Please hang a small laser scanner, 47 g, head down behind the slot in a cart's skirt.

Datum: the scanner's axis at its mounting face, which points down. The body is 38 square. Two M3 screws come from below, at 25 right and 11 forward, and at 25 left and 11 back. The beam runs 28 below the face. It leaves through a slot 12 high, whose farthest end is 330 away, so tilt matters.

To weld to, there is a 25 mm square steel cross member: its front face is 23.5 behind the axis, its underside 30 up and its top 55 up, at the deck. The skirt is 32 ahead. A push-in cable saddle, for a 9 mm hole in a 2 mm wall, should sit in front of and below the cross member, 19 up on the centre line.

Make it for 400 a year, painted with the body.

Weight is no issue; angle is. The beam has 6 mm to spare each way at 330, which is about 1 degree. An angle bracket with one bend leaves two angles to hold: the bend's own, and the leg's turn on the cross member's flat face, which tilts the beam sideways. The face sets the rest. For the turn, tack the leg with an 8 mm bar between its top edge and the deck, and keep that gap equal within 0.5 over the width of 66. That costs 2.5 of the 6 mm at 330, and leaves 3.5 for the bend.

It is 2 mm DC01, which the cable saddle needs anyway, laser-cut and bent. The width of 66 takes the screws at ±25 with metal beside them.

The upright leg lies against the cross member and reaches 47 up. That overlaps the tube by 17 for the weld and ends 8 below the deck. The shelf ends 19 ahead of the axis, level with the scanner's body and 13 short of the skirt. Its front corners are rounded to R4.

Two 4.2 holes take M3 clinch nuts, so the screws go in from below without a spanner above. The 9 mm hole for the saddle is in the leg.

The part in build123d (millimetres):

```python
"""Scanner shelf."""

from build123d import *

SIDES = (-1, 1)  # left, right
CLINCH = {3: (4.2, 6.3, 1.5), 4: (5.4, 7.9, 2), 5: (6.4, 8.7, 2)}  # shank, body, height
DECK_Z = 215
SKIN = 2
UNDER_DECK = DECK_Z - SKIN
TUBE = 25
OUTER_MEMBER = 315
RIVET_NUT_D = 9
SCANNER_Y, SCANNER_Z, SCANNER_BODY, SCANNER_EAR = 351, 158, 38, (25, 11)
SHELF_WIDTH = 66
SHELF_CLIP_Z = 177


def bent_section(plane, path, thickness):
    """Section of bent sheet about its middle line; the inside radius is one thickness."""
    with BuildSketch(plane) as section:
        with BuildLine():
            FilletPolyline(*path, radius=1.5 * thickness)
        trace(line_width=thickness)
    return section.sketch


leg = OUTER_MEMBER + TUBE / 2 + SKIN / 2 - SCANNER_Y
with BuildPart() as shelf:
    extrude(bent_section(Plane.YZ, [(leg, UNDER_DECK - 8 - SCANNER_Z), (leg, SKIN / 2), (SCANNER_BODY / 2, SKIN / 2)], SKIN), amount=SHELF_WIDTH / 2, both=True)
    fillet(shelf.edges().filter_by(Axis.Z).group_by(Axis.Y)[-1], 4)
    with Locations(*[(s * SCANNER_EAR[0], s * SCANNER_EAR[1]) for s in SIDES]):
        Hole(CLINCH[3][0] / 2)
    with Locations(Plane.XZ * Pos(0, SHELF_CLIP_Z - SCANNER_Z)):
        Hole(RIVET_NUT_D / 2)

result = shelf.part
```
